An emergency stop and a warning sounder share one front plate on the side of an industrial vehicle. Datum: the plate's centre, x along the vehicle, y up, in mm.
- It covers an opening in a steel beam: x -113 to 131, y ± 46. M5 threads in the beam lie at x ± 133, y ± 53.
- The stop button needs a 22.5 hole at (-80, 0).
- The sounder's body, 46 across, shows at (25, 0); M4 threads in its flange at x -17.5 and 67.5, y 0.
- A plastic back box is held by M4 screws at x -80 and 123, y ± 37.5.
- Sound that gets into the box must also find its way out.
- A hard push on the button: 150 N
- The free area on the beam is 320 x 180.
- Dry, dusty hall; 80 plates a year.

All devices clamp to a flat face, so a flat sheet is enough: 2 mm DC01, laser-cut, tumbled to take the edges off, then powder-coated.

At 280 x 120 mm it overlaps the opening all round and leaves 7 mm from the fixing holes' centres to the edges. The 6 mm corner radius leaves no sharp point for passers-by.

A 150 N push acts over the 92 mm high opening: 150 x 92/4 = 3,450 N mm. Beside the button hole about 77 mm of sheet resists, which gives 67 MPa.

The sounder's body passes through a 46.5 mm hole. Twelve 10 mm holes, in rows of six above and below it, let out the sound from the back box. Left open, they would also let the hall's dust in to the stop button's contacts. So a strip of self-adhesive, dust-tight acoustic cloth, 120 x 15 mm, is stuck behind each row, along the flange of the fitted sounder, before the box goes on. The flange ends at y ± 26 and the box's wall begins at ± 42. With the rows at ± 34, the cloth reaches from 26 to 41 and has at least 2 mm to stick to all round the holes; in line with the box's screws, at ± 37.5, the holes would run 0.5 mm under the wall. All openings are cut in the same laser pass, so they add little cost.

The model, in CadQuery:

```python
"""Control plate."""

import cadquery as cq

BOTH = (1, -1)


def corners(x, y):
    return [(x, y), (-x, y), (-x, -y), (x, -y)]


CLEAR = {3: 3.4, 4: 4.5, 5: 5.5, 6: 6.6, 8: 9, 10: 11, 12: 13.5, 16: 17.5, 20: 22}  # ISO 273 medium
BUTTON_HOLE = 22.5  # IEC 60947-5-1, 22 mm devices
PLATE = (280, 120, 2)
PLATE_SCREWS = corners(133, 53)
PLATE_STOP_X, SOUNDER_X, SOUNDER_D = -80, 25, 46
SOUND_ROW, SOUND_PITCH, SOUND_HOLE = 34, 19, 10  # the dust cloth behind each row fits between the sounder's flange and the box's wall
BOX_ROW = 37.5
SOUNDER_SCREWS = [(SOUNDER_X - 42.5, 0), (SOUNDER_X + 42.5, 0)]
BOX_SCREWS = [(x, s * BOX_ROW) for x in (PLATE_STOP_X, 123) for s in BOTH]

result = (
    cq.Workplane("XY")
    .box(*PLATE, centered=(True, True, False))
    .edges("|Z")
    .fillet(6)
    .faces(">Z")
    .workplane(origin=(0, 0, PLATE[2]))
    .pushPoints(PLATE_SCREWS)
    .hole(CLEAR[5])
    .pushPoints(BOX_SCREWS + SOUNDER_SCREWS)
    .hole(CLEAR[4])
    .pushPoints([(PLATE_STOP_X, 0)])
    .hole(BUTTON_HOLE)
    .pushPoints([(SOUNDER_X, 0)])
    .hole(SOUNDER_D + 0.5)
    .center(SOUNDER_X, 0)
    .rarray(SOUND_PITCH, 2 * SOUND_ROW, 6, 2)
    .hole(SOUND_HOLE)
)
```
